This rod joins an air piston to two gripper fingers over a 9 mm stroke. Datum: the shoulder that rests on the piston's washer. Below it the piston has a 6 mm socket, 3 mm deep from the shoulder, with a 3.5 x 1 mm O-ring on its floor and an M3 screw coming up through it. A rubber bumper, 13 x 7.5 x 1 mm, is slipped over the spigot and stretched onto the shank, right above the shoulder. Above, with the fingers closed, an 8 mm U-cup seal lies at 11.6 to 13.4 mm and an 8.00 mm bronze bush at 13.4 to 16.6 mm; fully open, both are 9 mm lower. A 2.02 mm cross pin at 19.4 mm carries two rollers and two finger arms, 4.1 mm wide together. No more than 3.1 mm may stand above the pin's centre. The rod takes 141 N push, 106 N pull, 324 N from one roller and a 69 N mm twist, or 130 N mm when someone leans on a fingertip. Make 3,000 a year.

The seal wants a hard, smooth shank, so I turn C45, grind it to 7.95 mm and hard-chrome it to 7.97 mm, which leaves 0.03 mm in the bush.

The head is slotted 4.2 mm wide. Its walls lie close on the two arms and take the twist. The slot's floor is 4.7 mm below the cross pin, at 14.7 mm, so it dips into the bush when closed but stays 1.3 mm above the seal. A 7.55 mm neck there keeps the floor's edges off the bronze.

The ears have 2.00 mm holes, in which the pin is a press fit. The nearer ear takes 222 N of the 324: 222 / (2.02 × 1.3) = 85 MPa. The crown ends 2.8 mm above the pin, with a long cone to open the seal gently. Below, a 5.97 x 2.2 mm spigot squeezes the O-ring to 0.8 mm.

CAD program (FreeCAD, mm):

```python
"""Piston rod."""

import FreeCAD as App
import Part
from FreeCAD import Vector
from math import radians, tan

PITCH = {2.5: 0.45, 3: 0.5, 4: 0.7, 5: 0.8}  # ISO metric coarse
MOUTH = {2.5: 2.8, 3: 3.4, 4: 4.5, 5: 5.4}  # countersink at each thread
DRILL_POINT = 140
LEAD_IN = 0.3
SEAL_LEAD_ANGLE = 30
SEAL_RUN = 1 / tan(radians(SEAL_LEAD_ANGLE))  # length of a cone that a seal passes, for each millimetre of rise
SEAL_LEAD = LEAD_IN * SEAL_RUN
SCREW_M = 3
ROD_D, SPIGOT_D, SPIGOT_L = 7.95, 5.97, 2.2  # the shank is 7.97 once chromed
ROD_THREAD, ROD_DRILL = 8, 9.5
ROD_PIN_Z = 19.4  # from the shoulder to the drive pin
ROD_CROWN, CROWN_LEAD = 2.8, 0.4  # above the drive pin's centre, where 3.1 is allowed
CLEVIS_W, CLEVIS_BELOW = 4.2, 4.7  # the walls of the rod's slot lie on both arms and keep the rod from turning
NECK_D = 7.55  # sinks the edges of the slot's floor, so that they touch neither bush nor seal
DRIVE_PIN_HOLE = 2
CLEVIS_FLOOR, NECK_RUN = ROD_PIN_Z - CLEVIS_BELOW, (ROD_D - NECK_D) / 2 * SEAL_RUN  # on the rod


def point_length(d):
    """Length of a drill's point."""
    return d / 2 / tan(radians(DRILL_POINT / 2))


def drilled_hole(d, depth, point, normal):
    """A blind hole that ends in the drill's point, under the face at the point."""
    end = point - normal * depth
    tip = point_length(d)
    return [Part.makeCylinder(d / 2, depth, end, normal),
            Part.makeCone(0, d / 2, tip, end - normal * tip, normal)]


def countersink(d, mouth, point, normal):
    """A 90 degree chamfer on a hole, under the face at the point."""
    depth = (mouth - d) / 2
    return Part.makeCone(d / 2, mouth / 2, depth, point - normal * depth, normal)


def tapped_hole(m, thread, drill, point, normal):
    """A blind, countersunk thread under the face at the point."""
    return [Part.makeCylinder(m / 2, thread, point - normal * thread, normal),
            *drilled_hole(m - PITCH[m], drill, point, normal),
            countersink(m, MOUTH[m], point, normal)]


r, spigot, top = ROD_D / 2, SPIGOT_D / 2, ROD_PIN_Z + ROD_CROWN

# Spigot, shoulder, shank, neck, and the head with a lead-in for the rod seal
profile = [(0, top), (0, -SPIGOT_L), (spigot - LEAD_IN, -SPIGOT_L), (spigot, LEAD_IN - SPIGOT_L), (spigot, 0),
           (r - LEAD_IN, 0), (r, SEAL_LEAD), (r, CLEVIS_FLOOR - NECK_RUN), (NECK_D / 2, CLEVIS_FLOOR), (r, CLEVIS_FLOOR + NECK_RUN),
           (r, top - CROWN_LEAD * SEAL_RUN), (r - CROWN_LEAD, top)]
points = [Vector(x, 0, z) for x, z in profile]
rod = Part.Face(Part.makePolygon(points + points[:1])).revolve(Vector(0, 0, 0), Vector(0, 0, 1), 360)

# The slot leaves two ears for the drive pin
rod = rod.cut(Part.makeBox(2 * ROD_D, CLEVIS_W, top, Vector(-ROD_D, -CLEVIS_W / 2, CLEVIS_FLOOR)))
rod = rod.cut(Part.makeCylinder(DRIVE_PIN_HOLE / 2, 2 * ROD_D, Vector(0, -ROD_D, ROD_PIN_Z), Vector(0, 1, 0)))
rod = rod.cut(countersink(DRIVE_PIN_HOLE, DRIVE_PIN_HOLE + 2 * LEAD_IN, Vector(0, r, ROD_PIN_Z), Vector(0, 1, 0)))
for tool in tapped_hole(SCREW_M, ROD_THREAD, ROD_DRILL, Vector(0, 0, -SPIGOT_L), Vector(0, 0, -1)):
    rod = rod.cut(tool)

result = rod
Part.show(result)
```
